- Carries a mower's knife on the engine's shaft and drives an alternator by belt. Heights are above the knife's upper face.
- Shaft: 25 mm, pointing down. Shoulder at 62.2 mm, end at 4.2 mm; key 8 × 7 × 45.
- Knife: held by a central bolt, whose washer has a 25 mm pilot reaching 3 mm above the knife. Two M6 shear bolts, 24 mm from the axis, reach 11 mm up.
- Belt: section A, 710 mm inside length, middle at 51.2 mm. The alternator's pulley has 71 mm pitch diameter, 225 mm away, and should turn at about 5,050 rpm.
- Room for the pulley: between a guard plate at 40.2 mm and the engine's mount at 63.2 mm. The guard's opening can suit the hub.
- Speed 3,200 rpm. Torque 14 N m, and 230 N m when the bolts shear.
- 400 a year.

Pulley and knife seat share one axis at 3,200 rpm, so both are turned on one piece of free-cutting steel bar. The keyway is then broached.

The speed ratio asks for a pitch diameter of 71 × 5,050 / 3,200 = 112 mm. At that size a section A groove has flanks of 34°. The pulley is 18 mm wide and clears the guard by 2 mm and the mount by 3 mm.

Below it the hub narrows to 62 mm, which passes the guard and leaves 4 mm of steel outside the M6 threads. These are 14 mm deep and lie at 90° to the keyway, so neither weakens the other.

The 25 mm bore runs right through. The shaft stops 4.2 mm short of the seat, and the washer's pilot centres in that space. At 230 N m the key presses on the hub with about 170 MPa, which this steel bears.

The part in CadQuery (millimetres):

```python
"""Cutter hub."""

import math
import cadquery as cq

SIDES = (-1, 1)  # the shear bolts lie on opposite sides of the axis
PLATE = 4.76
CRANK_D = 25
CRANK_SHOULDER = 4
CRANK_KEY = (8, 15.8)
MOUNT_Z = 221
KNIFE_Z = 150
KNIFE_BOLT = 24
KNIFE_TAP = 14
BELT_Z = 206
PULLEYS = (112, 71)
PULLEY_HALF = 9
GROOVE_TOP, GROOVE_DEEP, GROOVE_PITCH, GROOVE_ANGLE = 13.1, 12, 3.3, 34  # ISO 4183, section A, pulleys up to 118
CUTTER_HUB_L, CUTTER_BOSS_D, CUTTER_SEAT_D = MOUNT_Z - CRANK_SHOULDER - KNIFE_Z - PLATE, 40, 62


def turned(*corners):
    """A solid of revolution about z through corners (r, z)."""
    return cq.Workplane("XZ").polyline(corners).close().revolve(360, (0, 0, 0), (0, 1, 0))


def vee_groove(pitch_d, z):
    """The corners (r, z) of a pulley's groove, downward."""
    r, floor = pitch_d / 2 + GROOVE_PITCH, GROOVE_TOP / 2 - GROOVE_DEEP * math.tan(math.radians(GROOVE_ANGLE / 2))
    return [(r, z + GROOVE_TOP / 2), (r - GROOVE_DEEP, z + floor), (r - GROOVE_DEEP, z - floor), (r, z - GROOVE_TOP / 2)]


z, r, bore, boss = BELT_Z - KNIFE_Z - PLATE, PULLEYS[0] / 2 + GROOVE_PITCH, CRANK_D / 2, CUTTER_BOSS_D / 2
hub = turned(
    (bore, 0), (bore, CUTTER_HUB_L - 0.5), (bore + 0.5, CUTTER_HUB_L), (boss, CUTTER_HUB_L),
    (boss, z + PULLEY_HALF), (r, z + PULLEY_HALF), *vee_groove(PULLEYS[0], z), (r, z - PULLEY_HALF),
    (CUTTER_SEAT_D / 2, z - PULLEY_HALF), (CUTTER_SEAT_D / 2, 0),
)
hub = hub.cut(cq.Workplane("XY").box(CRANK_KEY[1], CRANK_KEY[0], CUTTER_HUB_L, centered=(False, True, False)))
for s in SIDES:  # M6 for the knife's shear bolts
    tap = turned((0, 0), (3, 0), (3, KNIFE_TAP), (2.5, KNIFE_TAP), (2.5, KNIFE_TAP + 3), (0, KNIFE_TAP + 4.5))
    hub = hub.cut(tap.translate((0, s * KNIFE_BOLT, 0)))

result = hub
```
